This gear sits on a servo motor's shaft and turns the forearm of a robot through a larger gear. Measure along the shaft from its shoulder.

1. Shaft: 24 mm across and 47 mm long, with an 8 mm wide key that needs 3.3 mm of depth in the hub. Its tip has an M8 thread for a screw and a washer 32 mm across.
2. Mating gear: module 2, 75 teeth, 20° pressure angle, 100 mm from the shaft's centre. Its teeth lie from 26 to 48 mm.
3. Torque: 14.3 N m continuous and 33 N m peak, in both directions, at up to 2,900 rpm.
4. The housing's bore round the teeth is 60 mm.
5. It runs in grease in a closed room, and must come out together with the motor.
6. Yearly need: 150.

At module 2, a 100 mm centre distance takes 100 teeth in all, so the pinion has 25. It is 54 mm over the tips and clears the housing by 3 mm all round.

Peak tooth force is 33 / 0.025 = 1,320 N. Over 22 mm of contact that bends the teeth by roughly 90 MPa. The teeth also reverse under load at speed, so I use 16MnCr5, case-hardened against wear.

The pinion is 48 mm long, 1 mm more than the shaft, so the washer clamps the pinion and not the shaft's tip. The teeth take up the last 26 mm and overrun the gear by 4 mm on the motor's side. Behind them the hub is 40 mm across, below the 45 mm root, so the hob runs out freely. The keyway goes right through for broaching, and 7 mm of steel is left between it and the tooth roots. The bore is ground after hardening.

The part in CadQuery (millimetres):

```python
"""Roll pinion."""

import math
import cadquery as cq

LEAD_IN = 0.8
KEY = {19: (6, 2.8), 20: (6, 2.8), 24: (8, 3.3), 35: (10, 3.3)}  # DIN 6885: width, depth in the hub
ROLL_MODULE = 2
ROLL_TEETH = (25, 75)
ROLL_GEAR_T = 22
BACKLASH = 0.15


def polar(r, degrees):
    return r * math.cos(math.radians(degrees)), r * math.sin(math.radians(degrees))


def keyway(shaft_d, z0, z1):
    width, depth = KEY[shaft_d]
    return (
        cq.Workplane("XY", origin=(0, 0, z0))
        .box(shaft_d / 2 + depth, width, z1 - z0, centered=(False, True, False))
    )


SHAFT_SHOULDER = 8
SHAFT_D, SHAFT_L = 24, 55


def half_tooth(module, teeth, r):
    """Half the angle (degrees) that a 20 degree involute tooth takes up at radius r."""
    base = module * teeth / 2 * math.cos(math.radians(20))
    involute = lambda a: math.tan(a) - a
    return math.degrees((math.pi * module / 2 - BACKLASH / 2) / (module * teeth) + involute(math.radians(20)) - involute(math.acos(min(base / r, 1))))


def tooth_gap(module, teeth, z0, z1):
    """The gap that follows the tooth on +x."""
    pitch = module * teeth / 2
    root, tip = pitch - 1.25 * module, pitch + 1.1 * module
    start = max(root, pitch * math.cos(math.radians(20)))
    radii = [start + (tip - start) * (k / 4) ** 1.4 for k in range(5)]
    edge = lambda r, way: polar(r, 180 / teeth + way * (180 / teeth - half_tooth(module, teeth, r)))
    gap = cq.Workplane("XY", origin=(0, 0, z0)).moveTo(*edge(root, -1))
    if start > root:
        gap = gap.lineTo(*edge(start, -1))
    gap = (
        gap.spline([edge(r, -1) for r in radii[1:]], includeCurrent=True)
        .threePointArc(edge(tip, 0), edge(tip, 1))
        .spline([edge(r, 1) for r in radii[-2::-1]], includeCurrent=True)
    )
    if start > root:
        gap = gap.lineTo(*edge(root, 1))
    return gap.threePointArc(edge(root, 0), edge(root, -1)).close().extrude(z1 - z0)


def cut_teeth(piece, module, teeth, z0, z1):
    """Hobs the piece between z0 and z1."""
    gap = tooth_gap(module, teeth, z0, z1).val()
    gaps = cq.Workplane("XY").polarArray(0, 0, 360, teeth).eachpoint(lambda loc: gap.moved(loc))
    return piece.cut(gaps)


def tip_radius(module, teeth):
    return module * (teeth / 2 + 1)


ROLL_PINION_L = SHAFT_L - SHAFT_SHOULDER + 1
ROLL_PINION_FACE = ROLL_GEAR_T + 4


def roll_pinion_profile():
    bore_r, end, tip = SHAFT_D / 2, ROLL_PINION_L, tip_radius(ROLL_MODULE, ROLL_TEETH[0])
    return [
        (bore_r, LEAD_IN),
        (bore_r + LEAD_IN, 0),
        (20 - LEAD_IN, 0),
        (20, LEAD_IN),
        (20, end - ROLL_PINION_FACE),
        (tip, end - ROLL_PINION_FACE),
        (tip, end),
        (bore_r + LEAD_IN, end),
        (bore_r, end - LEAD_IN),
    ]


pinion = cq.Workplane("XZ").polyline(roll_pinion_profile()).close().revolve(360, (0, 0, 0), (0, 1, 0))
pinion = cut_teeth(pinion, ROLL_MODULE, ROLL_TEETH[0], ROLL_PINION_L - ROLL_PINION_FACE, ROLL_PINION_L)
pinion = pinion.cut(keyway(SHAFT_D, 0, ROLL_PINION_L))

result = pinion
```
